One finger opens a wire clamp with this lever, which must then stay up by itself. Origin: the axle's middle; y back, z up, in mm.

- The seat, radius 0.7, is in a rib 2.8 wide. The rib's top is at z = 2.35 back to y = 2.1, and an arc of that radius in front.
- Closed stop: a block at z = 1.35, reaching y = −5.65. A deck lies at z = 0.3 ahead of y = −3.9.
- Open stop, 90° up: the rib's top, and a roof edge at (2.1, 2.35). The roof runs back from there, its underside at z = 1.3; what swings under it must clear that.
- Two spring wings, 0.75 wide, 3.9 between centres, must be pushed down. Open, their crests have radius 1.5 about (1.81, −5.06). A 2.3 wire passes between them.
- A rail 2.85 wide, top at z = 0.55, starts at y = 3.0 and can hold the closed lever.
- Neighbouring levers sit 4.8 apart.

Closed, stay behind y = −7.7. The tip takes 20 N at either stop. 85 °C, near live metal; 15 million a year.

The lever needs stiffness in thin sections and must resist fire, so it is flame-retardant PA6-GF30, injection moulded in a three-plate mould.

It is 4.6 mm wide, which leaves 0.2 mm to the next lever. A 3.0 mm fork straddles the rib, with cheeks 0.8 mm thick. The feet reach 3.85 mm from the axle and the tip 7.6 mm, so the finger has about twice the feet's arm. The toes are rounded to 0.35 mm to ride over the wings' crests.

The 1.2 mm axle joins the cheeks. With 20 N on the tip at the open stop, the web's end presses the rib with 20 × 7.6 / 1.8, about 85 N. That puts about 39 MPa of shear on the axle's two ends.

A 0.2 mm barb inside each foot clicks over the rail and keeps the lever down. The barbs are 2.6 mm apart, so the wire still passes between them. The tip narrows to 3.5 mm and has six fine ridges for the finger.

The part in FreeCAD (millimetres):

```python
"""Lever. Origin: the middle of the axle."""

import math

import FreeCAD as App
import Part
from FreeCAD import Vector

DRAFT, FIT, BLEND_R = 0.5, 0.05, 0.25
PLAY = 0.2
PITCH = 4.8
HEIGHT = 10.0
SEAM_Y = 9.8
PIVOT_Y, PIVOT_Z = 7.7, 7.65
RIB_W = 2.8
BLOCK_Z = 9.0
LEVER_W, TIP_W, FORK_W = PITCH - PLAY, 3.5, RIB_W + PLAY
TOE, TOE_R, HEEL, CROWN, TIP, CREASE, KNEE = (0.6, -3.85), 0.35, 1.2, (2.6, 4.8), (1.45, 7.6), (0.35, 5.95), (-1.75, 0.3)
LEVER_SIDE = ((TOE, TOE_R), ((HEEL, TOE[1]), TOE_R), ((HEEL, PIVOT_Y - SEAM_Y), 3), (CROWN, 12), ((2.1, TIP[1]), TOE_R),
              (TIP, TOE_R), (CREASE, TOE_R), ((CREASE[0], 2.8), 2), (KNEE, 0.7))  # corners and their radii
TAPER_R, WEB_Z, FORK_END, BULGE_W, BULGE_H = 5, 3.0, 5.9, 1.6, 0.1
RIDGES, RIDGE_R, RIDGE_H, RIDGE_W = 6, 0.3, 0.03, 2.8
AXLE_D, STOP_Y = 1.2, 1.45
BARB = ((0, 0.45), (0.2, 0.65), (0, HEEL - FIT))  # height and y of a steep catch and a flat lead-in
BARB_Z, BARB_L = -3.55, 0.65


def both_sides(*half):
    """The corners of a symmetric outline, from those of its right half."""
    return *half, *((-u, v) for u, v in reversed(half))


def line(a, b):
    """A straight edge."""
    return Part.LineSegment(a, b).toShape()


def arc(a, b, c):
    """An arc through three points."""
    return Part.Arc(a, b, c).toShape()


def face(y, inset):
    """The outline of the lever's face at y, with its flanks set in."""
    top = TIP[1] + PLAY
    lean = math.atan2((LEVER_W - TIP_W) / 2, top - CROWN[1])
    u, v, r = LEVER_W / 2 - TAPER_R, CROWN[1] - TAPER_R * math.tan(lean / 2), TAPER_R - inset
    bend = [(u + r * math.cos(a), v + r * math.sin(a)) for a in (0, lean / 2, lean)]
    outline = both_sides((LEVER_W / 2 - inset, -PIVOT_Z), *bend, (TIP_W / 2 - inset / math.cos(lean), top))
    p = [Vector(x, y, z) for x, z in outline]
    return Part.Wire([
        line(p[0], p[1]),
        arc(p[1], p[2], p[3]),
        line(p[3], p[4]),
        line(p[4], p[5]),
        line(p[5], p[6]),
        arc(p[6], p[7], p[8]),
        line(p[8], p[9]),
        line(p[9], p[0]),
    ])


def rounded(corners, x):
    """The closed outline at x through (y, z) corners, each with its radius."""
    points = [Vector(x, *corner) for corner, r in corners]
    arcs = []
    for i, (corner, r) in enumerate(corners):
        p = points[i]
        a = (points[i - 1] - p).normalize()
        b = (points[(i + 1) % len(points)] - p).normalize()
        half = a.getAngle(b) / 2
        reach = r / math.tan(half)
        middle = p + (a + b).normalize() * (r / math.sin(half) - r)
        arcs.append((p + a * reach, middle, p + b * reach))
    edges = []
    for i, points_on_arc in enumerate(arcs):
        edges.append(arc(*points_on_arc))
        edges.append(line(points_on_arc[2], arcs[(i + 1) % len(arcs)][0]))
    return Part.Wire(edges)


def prism(points, direction):
    """A polygon, extruded."""
    return Part.Face(Part.makePolygon(points + points[:1])).extrude(direction)


web, stop, back = BLOCK_Z - PIVOT_Z, HEIGHT - PIVOT_Z, CROWN[0]

# the heel is set in, to close under a roof of full thickness
side = Part.Face(rounded(LEVER_SIDE, -LEVER_W))
lever = side.extrude(Vector(2 * LEVER_W, 0, 0))

# the tip narrows
draft = 2 * back * math.tan(math.radians(DRAFT))
taper = Part.makeLoft([face(back, 0), face(-back, draft)], True, True)
lever = lever.common(taper)

# the walls run from flank to flank, centred on x = 0
walls = [f for f in lever.Faces if abs(f.CenterOfMass.x) < 0.1]
rims = [e for f in walls for e in f.Edges if abs(e.CenterOfMass.x) > 0.1]
lever = lever.makeFillet(BLEND_R, rims)

# the fork straddles the rib; the end of its web is the open stop
fork_side = [(-back, -PIVOT_Z), (back, -PIVOT_Z), (back, stop), (STOP_Y, stop), (web, WEB_Z), (web, FORK_END),
             (-back, FORK_END)]
fork = prism([Vector(-FORK_W / 2, y, z) for y, z in fork_side], Vector(FORK_W, 0, 0))
axle = Part.makeCylinder(AXLE_D / 2, FORK_W, Vector(-FORK_W / 2, 0, 0), Vector(1, 0, 0))
lever = lever.cut(fork).fuse(axle)

# a barb inside each foot
barb = prism([Vector(high - FORK_W / 2, y, BARB_Z) for high, y in BARB], Vector(0, 0, BARB_L))
lever = lever.fuse(barb).fuse(barb.mirror(Vector(0, 0, 0), Vector(1, 0, 0)))

# the bulge under the tip
ellipse = Part.Ellipse(
    Vector(BULGE_W / 2, web, FORK_END), Vector(0, web, FORK_END + BULGE_H), Vector(0, web, FORK_END)
)
bulge = Part.Face(Part.Wire([ellipse.toShape()])).extrude(Vector(0, -(web - CREASE[0] - BULGE_H), 0))
lever = lever.fuse(bulge)

# ridges for the finger
crease = Vector(-RIDGE_W / 2, *CREASE)
slope = Vector(-RIDGE_W / 2, *TIP) - crease
sunk = Vector(0, slope.z, -slope.y).normalize() * (RIDGE_R - RIDGE_H)
for k in range(RIDGES):
    middle = crease + slope * ((k + 2) / (RIDGES + 3)) + sunk
    ridge = Part.makeCylinder(RIDGE_R, RIDGE_W, middle, Vector(1, 0, 0))
    lever = lever.fuse(ridge)

result = lever.removeSplitter()
Part.show(result)
```
